A camera under a drone hangs on two 10 mm rods, and rotor vibration blurs its pictures. This part sits between a rod and its metal hanger.

- The hanger has a 13 mm hole, 7.5 mm long, with 0.4 mm chamfers at both rims. The tray above is 10.5 mm from the hole's centre.
- The rod must stay put in flight, yet slide when pushed by hand to balance the camera.
- Load: up to 18 N across the rod.
- It must stay in the hanger while the rod slides, and go in without tools.
- Sun, rain and wet grass for years.
- Four to a machine, 1,200 a year.

The grip has to be light and lasting, which asks for rubber with a small, known squeeze. EPDM stands up to sun and rain, and the shape is simple to press in a mould.

The waist is 13.1 mm and the bore 9.85 mm, so the free wall is 1.63 mm. Between hole and rod there is 1.5 mm. The wall is squeezed by 8%: enough to hold the rod, while a hand can still slide it.

A flange at each end, 15.5 mm across and 1.2 mm thick, overlaps the hanger's flat face by 0.85 mm all round, as the chamfers widen the hole to 13.8 mm there. The flanges keep the grommet in place when the rod drags on it, and are thin enough to fold through the hole. Their outer edges are rounded, and the bore has a 0.4 mm lead-in for the rod's end.

The model, in CadQuery:

```python
"""Rail grommet."""

import cadquery as cq

LEAD_IN = 0.4
HANGER_T = 7.5
GROMMET_D, GROMMET_LIP, GROMMET_BORE, GROMMET_WAIST = 15.5, 1.2, 9.85, 13.1  # squeezed so lightly that a hand slides the rail

groove = (
    cq.Workplane("XY")
    .circle(GROMMET_D)
    .circle(GROMMET_WAIST / 2)
    .extrude(HANGER_T / 2, both=True)
)

grommet = (
    cq.Workplane("XY")
    .circle(GROMMET_D / 2)
    .extrude(HANGER_T / 2 + GROMMET_LIP, both=True)
    .edges("%CIRCLE and (>Z or <Z)")
    .fillet(GROMMET_LIP / 2)
    .cut(groove)
    .faces(">Z")
    .workplane(origin=(0, 0, 0))
    .hole(GROMMET_BORE)
    .faces("<Z or >Z")
    .edges(cq.selectors.RadiusNthSelector(0))
    .chamfer(LEAD_IN)
)

result = grommet
```
